In the end of a sliding glass panel there is a round hole, 9 mm in diameter through a 2.5 mm plastic wall, that gives a screwdriver access for levelling. The part closes this hole, comes out and goes back by hand whenever the panel is levelled, and is also the first thing to touch the door post when the 44 kg panel is pushed home. Behind the wall 2 mm is free. In front it may stand out by 2 mm at most, since that is taken from the opening's width. It sits outdoors, and 40,000 are needed a year.

A soft part can do both jobs, so the plug is moulded in TPE. Its head is 12 mm across, covers the hole's rim by 1.5 mm all round and is 1.5 mm thick, with a rounded edge.

The stem fills the 9 mm hole and ends in a barb 10 mm across and 1.8 mm long, which snaps behind the wall within the 2 mm that is free. The stem is hollow, with walls of about 1.5 mm, so the barb can fold inward when the plug is pushed in or pulled out. The same softness lets it strip from a mould without slides, parted under the head and again at the barb's shoulder. The second parting draws the core out of the hollow first; around the core, the barb's 2 mm of rubber would have to pass a gap of 1.5 mm.

The part in FreeCAD (millimetres):

```python
"""Plug."""

import math

import FreeCAD as App
import Part
from FreeCAD import Vector

PLUG_D, PLUG_T = 12, 1.5  # the plugs' soft heads meet the posts
COVER_T = 2.5
ACCESS_D = 9
BARB, BARB_L = 0.5, 1.8  # how far the barb stands out from the stem, and its length


def barbed(head_d, head_h, stem_d, stem_l):
    """A round head on a stem that ends in a barb."""
    head = Part.makeCylinder(head_d / 2, head_h)
    top_edges = [e for e in head.Edges if e.BoundBox.ZMin > head_h / 2]
    head = head.makeFillet(0.6, top_edges)
    stem = Part.makeCylinder(stem_d / 2, stem_l, Vector(0, 0, -stem_l))
    barb = Part.makeCone(
        stem_d / 2 - 0.3, stem_d / 2 + BARB, BARB_L, Vector(0, 0, -stem_l - BARB_L)
    )
    return head.multiFuse([stem, barb]).removeSplitter()


hollow_r = ACCESS_D / 2 - PLUG_T
hollow_h = COVER_T + BARB_L
hollow = Part.makeCone(
    hollow_r + hollow_h * math.tan(math.radians(1)), hollow_r, hollow_h, Vector(0, 0, -hollow_h)
)
plug = barbed(PLUG_D, PLUG_T, ACCESS_D, COVER_T).cut(hollow)

result = plug
Part.show(result)
```
